A wafer polisher draws slurry mist out of its guard through an upright pipe. This part holds the pipe on the steel plate that roofs the working area.

- Pipe: stainless steel 304, 76.2 mm outside, 1.5 mm wall, 480 mm long. It stands in a 77.5 mm hole, with its lower end level with the plate's underside.
- Plate: 25.4 mm thick, with four M5 threads 14 mm deep in its top, on a 100 mm circle round the pipe.
- A 2 mm EPDM gasket, squeezed to 1.7 mm, lies between plate and part.
- Load: the pipe's 1.3 kg, and knocks from the duct on its top. A lid 413 mm above the plate stops the pipe after 1.6 mm.
- A vertical web stands 65 mm from the pipe's axis.
- The mist has a pH of 10 to 11.
- 40 a year are needed.

The part has to carry a thin pipe, press a gasket and stay within 65 mm of the axis. A flat ring does all three. I cut it by laser from 4.76 mm stainless steel 304, which bears the alkaline mist and welds readily to a pipe of the same steel.

One weld all round fixes the pipe and closes the joint. The bore is 76.8 mm: a tube of this size can be 0.4 mm over, and then it doesn't go into a bore of the pipe's own 76.2 mm. The weld easily bridges the 0.3 mm that this leaves round a pipe of nominal size. The four 5.5 mm holes begin 47.25 mm from the axis. That is 8.5 mm outside the edge of the plate's hole, so the gasket seals on an unbroken band inside the screws. The M5 heads, 8.5 mm across, leave 7.6 mm beside the pipe for the weld.

An outside diameter of 120 mm leaves 7.2 mm of metal beyond the holes and 5 mm of air to the web.

The model, in OpenSCAD:

```openscad
// Exhaust flange.

$fn = 192;

CLEAR_5 = 5.5;
EXHAUST_D = 76.2;
EXHAUST_PLAY = 0.6;  // the pipe can be 0.4 over
EXHAUST_FLANGE_D = 120;
EXHAUST_BOLT_R = 50;
LINK_T = 4.76;

eps = 0.01;

module circle_of(radius, count, start = 0) {
    for (k = [0 : count - 1])
        rotate(start + 360 * k / count)
            translate([radius, 0, 0])
                children();
}

module flange(t) {
    difference() {
        cylinder(d = EXHAUST_FLANGE_D, h = t);

        translate([0, 0, -eps])
            cylinder(d = EXHAUST_D + EXHAUST_PLAY, h = t + 2 * eps);

        circle_of(EXHAUST_BOLT_R, 4, 45)
            translate([0, 0, -eps])
                cylinder(d = CLEAR_5, h = t + 2 * eps);
    }
}

flange(LINK_T);
```
